- Cross wall of a robot's mast; ties two side plates together and carries a laser scanner and an antenna bracket.
- Datum: the mast's centre line at deck level; y across, z up.
- Side plates: inner faces at y ±83, tops at z 372, with holes for M4 screws at z 40, 135, 230 and 325.
- Below it a foot fills the space up to z 12.
- Scanner: 3.7 kg, 150 wide, four M6 threads in its back at y ±55, z 221 and 331. It must be levelled sideways on assembly.
- Antenna bracket: M5 screws at y ±20, z 28.
- Someone may push with 200 N square to the wall at z 362.
- Outdoors, vibration from gravel. One a robot, 200 a year.

The side plates screw into this wall's edges, and that sets the thickness: 8 mm leaves 2 mm of metal on either side of an M4 thread. I cut it from 6061 plate by laser, 166 wide and 360 high, and drill the eight edge threads, 10 deep, in a jig.

A 200 N push at the top turns about the second row of screws: 200 × (362 - 230) / 95 = 278 N on the top pair, 139 N of shear on each M4. The plate itself barely notices.

The scanner's four holes are slots, 6.6 wide with 4 mm between their end centres, each at 45 degrees, square to the line from the middle of the four holes. Upright slots would level it by only 0.3 degrees either way: as the scanner turns, its upper screws also move sideways against the lower ones, 110 below, and upright slots leave 0.6 for that. The screws sit 77.8 from that middle, so 2 mm of travel each way gives 1.5 degrees. Two M5 threads near the foot take the antenna bracket directly, without nuts.

The edges are broken on the mill, since the piece is too long for the tumbler. Powder coat leaves the threads masked.

CAD program (build123d, mm):

```python
"""Mast web."""

from functools import cache
from build123d import *

PITCH = {3: 0.5, 4: 0.7, 5: 0.8, 6: 1, 8: 1.25, 12: 1.5, 16: 2}
CORE = {3: 2.5, 4: 3.3, 5: 4.2, 6: 5, 8: 6.8, 12: 10.5}
CLEAR = {3: 3.4, 4: 4.5, 5: 5.5, 6: 6.6, 8: 9}
MAST_H = 372
MAST_T = 8
MAST_Y = 83
WEB_SCREWS = (40, 135, 230, 325)
LIDAR_H = 191
LIDAR_SCREWS = [(y, z) for y in (-55, 55) for z in (30, 140)]
ANTENNA_SCREWS = [(-20, 28), (20, 28)]
POINT = 0.3  # length of a 118 degree drill point, in diameters


def section(profile):
    """A half section (r, z), to be revolved about z."""
    return Face(Wire.make_polygon([(r, 0, z) for r, z in profile]))


def drilled_depth(size, depth):
    """How deep the tap drill goes at its full diameter for a blind thread."""
    return depth + 2 * PITCH[size]


def blind_thread(size, depth):
    """Cuts a blind tapped hole down from each place."""
    core, end = CORE[size] / 2, drilled_depth(size, depth)
    profile = [(0, 0), (size / 2, 0), (size / 2, -depth), (core, -depth), (core, -end), (0, -end - 2 * POINT * core)]
    add(Solid.revolve(section(profile), 360, Axis.Z), mode=Mode.SUBTRACT)


def facing(point, way, across=None):
    """A place whose z points that way."""
    return Plane(point, across, way).location if across else Plane(origin=point, z_dir=way).location


FOOT_T, EDGE_THREAD = 12, 10
WEB_THREADS = [facing((s * MAST_Y, z, MAST_T / 2), (s, 0, 0)) for z in WEB_SCREWS for s in (1, -1)]


@cache
def make_mast_web():
    """x across the robot, y up. The lidar's screws sit in slots, for levelling."""
    with BuildPart() as web:
        with BuildSketch():
            with Locations((0, FOOT_T)):
                Rectangle(2 * MAST_Y, MAST_H - FOOT_T, align=(Align.CENTER, Align.MIN))
            for (y, z), turn in zip(LIDAR_SCREWS, (-45, 45, 45, -45)):  # square to the lines from the middle of the four
                with Locations((y, LIDAR_H + z)):
                    SlotCenterToCenter(4, CLEAR[6], rotation=turn, mode=Mode.SUBTRACT)
            with Locations(*ANTENNA_SCREWS):
                Circle(2.5, mode=Mode.SUBTRACT)
        extrude(amount=MAST_T)
        with Locations(*WEB_THREADS):
            blind_thread(4, EDGE_THREAD)
    return web.part


result = make_mast_web()
```
